Where the drive shaft leaves an ammonia compressor, a mechanical seal keeps the gas in. Design the housing that holds its fixed half and keeps it in oil.

All positions are in mm outward from the joint face on the compressor.

- Compressor side: an 80 bore with a lead-in, free to 16 deep, and six M8 threads on a 106 circle, the first at 30° from horizontal.
- Shaft: 48 in diameter, 3,550 rpm.
- Seal: the rotating half is 62 across and lies from -8 to 23. The fixed ring is 68 outside, 49 bore and 10 long; its running face is at 23. It sits on an O-ring of its own, and a pin keeps it from turning.
- Oil arrives horizontally, at 180°, through an R1/4 taper fitting at 20. The fitting's seat is 62 from the shaft's axis.
- A guard bracket is clamped on the outer face, at 45, by the same six screws.
- Design pressure is 21 bar. Yearly need: 60.

Everything that matters here is concentric with the shaft, so this is a turned part, in cast iron. An 80 mm spigot, 14 mm long, centres it on the compressor and carries an O-ring in a groove 4 mm wide.

Inside, a 68 mm bore runs to 33 mm. The fixed seal ring is pushed in on its O-ring against the shoulder there, which puts its running face at 23. The rotating half has 3 mm of oil round it. Beyond the shoulder a 12 mm end wall has a 49 mm hole, which clears the shaft by 0.5 mm.

The oil port is drilled at 20, so fresh oil arrives right beside the running faces. It lies midway between the screws at 150° and 210°, and has a flat spot face for the fitting.

The fixed ring decides how the port ends. Carried through to the bore, the fitting's 11.8 mm drilling would reach 25.9, which is 2.9 mm into the ring's seat. So it stops 42 mm from the axis, and the port goes on at 5 mm. The ring's O-ring slides over the port on its way in, so the port's edge in the bore is chamfered by 0.5 mm and smoothed by hand. With that the port ends at 20 + 2.5 + 0.5 = 23, level with the running face.

A square edge at the bore's mouth would cut the O-ring, so there is a lead-in, 1 mm on the radius at 30°. The shoulder is drilled for the ring's 3 mm pin, 6 mm deep on a 58 mm circle. Check the pin's size and place against the seal maker's drawing before drilling.

At 21 bar the pressure acts on the ring between the 80 mm bore and the 48 mm shaft, and pushes the housing off with 2.1 × 3,217 = 6.8 kN, or 1.1 kN for each M8. A 130 mm flange leaves 7.5 mm of iron outside their holes.

CAD program (CadQuery, mm):

```python
"""Seal housing."""

import cadquery as cq

R14, R34 = 13.157, 26.441  # ISO 7-1 pipe threads: taper on the fittings, so that they seal at any angle, and parallel (Rp) in the holes
CORE = {4: 3.3, 6: 5, 8: 6.8, 10: 8.5, 12: 10.2, 16: 14, 24: 21, R14: 11.8, R34: 25}
CLEAR = {4: 4.5, 6: 6.6, 8: 9, 10: 11, 12: 13.5, 16: 17.5, 20: 22}
RADIAL_GROOVE = 4
RADIAL_DEPTH = 2.4
BUSH_D = 80
SEAL_D = 48
SEAL_L, SEAL_DEEP, SEAL_PORT, SEAL_SEAT, SEAL_BOLTS, SPIGOT = 45, 33, 20, -62, (106, 6, 30), 14
LEAD_IN, LEAD_L = 1, 1.73  # 30 degrees, for the fixed ring's O-ring
PORT_STEP, PORT_D, PORT_EDGE = -42, 5, 0.5  # the port narrows, so that its chamfer ends level with the running face
PIN_D, PIN_DEEP, PIN_CIRCLE = 3, 6, 58  # keeps the fixed ring from turning; check against the seal maker's drawing


def spigot(bore):
    """Outline from the tip to the joint face at z = 0, with its O-ring groove."""
    floor = bore - 2 * RADIAL_DEPTH
    return [(bore - 2, -SPIGOT), (bore - 0.1, 2 - SPIGOT), (bore - 0.1, -8), (floor, -8), (floor, RADIAL_GROOVE - 8), (bore - 0.1, RADIAL_GROOVE - 8), (bore - 0.1, 0)]


outline = [(68, LEAD_L - SPIGOT), (68 + 2 * LEAD_IN, -SPIGOT), *spigot(BUSH_D), (130, 0), (130, SEAL_L - 1), (128, SEAL_L), (SEAL_D + 1, SEAL_L), (SEAL_D + 1, SEAL_DEEP), (68, SEAL_DEEP)]
p = (
    cq.Workplane("XZ")
    .polyline([(d / 2, z) for d, z in outline])
    .close()
    .revolve(360, (0, 0, 0), (0, 1, 0))
)

bolt_circle, count, start = SEAL_BOLTS
p = p.cut(
    cq.Workplane("XY")
    .polarArray(bolt_circle / 2, start, 360, count)
    .circle(CLEAR[8] / 2)
    .extrude(SEAL_L)
)

for d, x in ((22, SEAL_SEAT), (R14, SEAL_SEAT + 16), (CORE[R14], PORT_STEP), (PORT_D, 0)):
    p = p.cut(cq.Workplane("YZ", origin=(-70, 0, SEAL_PORT)).circle(d / 2).extrude(x + 70))

# Chamfer on the port's edge in the bore, smoothed by hand; the cone's base lies 1 mm inside the bore
r = PORT_D / 2 + PORT_EDGE + 1
p = p.cut(cq.Solid.makeCone(0, r, r, cq.Vector(1 - 68 / 2 - r, 0, SEAL_PORT), cq.Vector(1, 0, 0)))

p = p.cut(cq.Workplane("XY", origin=(0, PIN_CIRCLE / 2, SEAL_DEEP)).circle(PIN_D / 2).extrude(PIN_DEEP))

result = p
```
